- One of two contact plates under a reception robot, through which a floor dock charges the battery.
- Above it lies the flat underside of a plastic floor, 26 mm over the ground. Two metal sleeves, 6 mm outside and 3.2 mm in the bore, end flush with that underside, 22 mm apart across the robot. One of them leads the current up to a cable.
- Below it, the dock's sprung contact works at 23 mm over the ground. It aims at the pad's centre but may be 10 mm off sideways and 5 mm off along the robot.
- The second pad's centre lies 45 mm away along the robot.
- It carries 3 A at 29.4 V, and 7.8 A at most, and is wiped by the contact at every docking, over floors that are mopped.
- 6,000 a year.

The pad must fill the 3 mm between floor and contact and still be under the tip when the robot parks badly. At 36 x 20 mm it leaves 8 mm beyond the worst sideways error and 5 mm beyond the other, with 25 mm of bare floor to the next pad.

Brass conducts well and cuts cleanly from 3 mm sheet by laser. Nickel plating guards the face against tarnish and rubbing.

Two countersunk M3 screws run through the sleeves, so they clamp metal only, and one of them also carries the current to the cable. Their heads sink 1.7 mm and leave 1.3 mm of plate. A contact that is 10 mm off runs over a flush head, which is in the same circuit. Whether the head's socket wears the tip needs a test. The corners have a radius of 4 mm.

The tip springs up past 23 mm when it is free, so at each docking it has to climb the pad's edge. A square edge is a step of up to 3 mm, which catches and scrapes it. Both long edges therefore have a bevel of 2 x 2 mm on the lower side, milled after the laser cut and smoothed before plating, for a domed tip to climb. A dome of 3.5 mm radius or more touches this slope before the 1 mm of square edge above it, and the dock's designer is asked for one. Of the 5 mm beyond the worst error along the robot, 3 mm stays flat.

The model, in build123d:

```python
"""Charging pad. The face that the contact wipes lies on z = 0, 23 mm over the ground; z runs up to the floor, and x across the robot."""

from build123d import *

UP = (0, 0, 1)
LEFT = (1, 0, 0)
M3, M4, M6, M8 = 3, 4, 6, 8  # screw sizes
CLEAR = {M3: 3.4, M4: 4.5, M6: 6.6, M8: 9}
SUNK_D = {M3: 6.72, M6: 13.44}  # ISO 10642 heads
PAD_W = 36
PAD_L = 20
PAD_T = 3
PAD_BEVEL = 2  # on the lower side of both long edges, for the dock's sprung tip to climb
PAD_PITCH = 22


def grid(across, along, x=0, y=0):
    """The corners of a rectangle about a point, each once."""
    return list(dict.fromkeys((x + a * across / 2, y + b * along / 2) for b in (-1, 1) for a in (1, -1)))


def turned(*profile):
    """A solid of revolution about z, from its corners as (diameter, height)."""
    with BuildPart() as solid:
        with BuildSketch(Plane.XZ):
            Polygon(*[(d / 2, z) for d, z in profile], align=None)
        revolve(axis=Axis.Z)
    return solid.part


def seat(at, way=UP, across=None):
    """A place whose z looks along way."""
    return Location(Plane(at, x_dir=across or (UP if abs(way[0]) > 0.5 else LEFT), z_dir=way))


def countersunk(start, way, depth, size=M3):
    """A hole for a countersunk screw."""
    head, d = SUNK_D[size], CLEAR[size]
    return seat(start, way) * turned((0, -1), (head, -1), (head, 0), (d, (head - d) / 2), (d, depth), (0, depth))


with BuildPart() as pad:
    with BuildSketch():
        RectangleRounded(PAD_W, PAD_L, 4)
    extrude(amount=PAD_T)
    flat = PAD_L / 2 - PAD_BEVEL
    with BuildSketch(Plane.YZ):  # slopes of 45 degrees bevel the long edges
        Polygon((-flat, 0), (flat, 0), (flat + PAD_T, PAD_T), (-flat - PAD_T, PAD_T), align=None)
    extrude(amount=PAD_W, both=True, mode=Mode.INTERSECT)
    add([countersunk((x, y, 0), UP, PAD_T) for x, y in grid(PAD_PITCH, 0)], mode=Mode.SUBTRACT)

result = pad.part
```
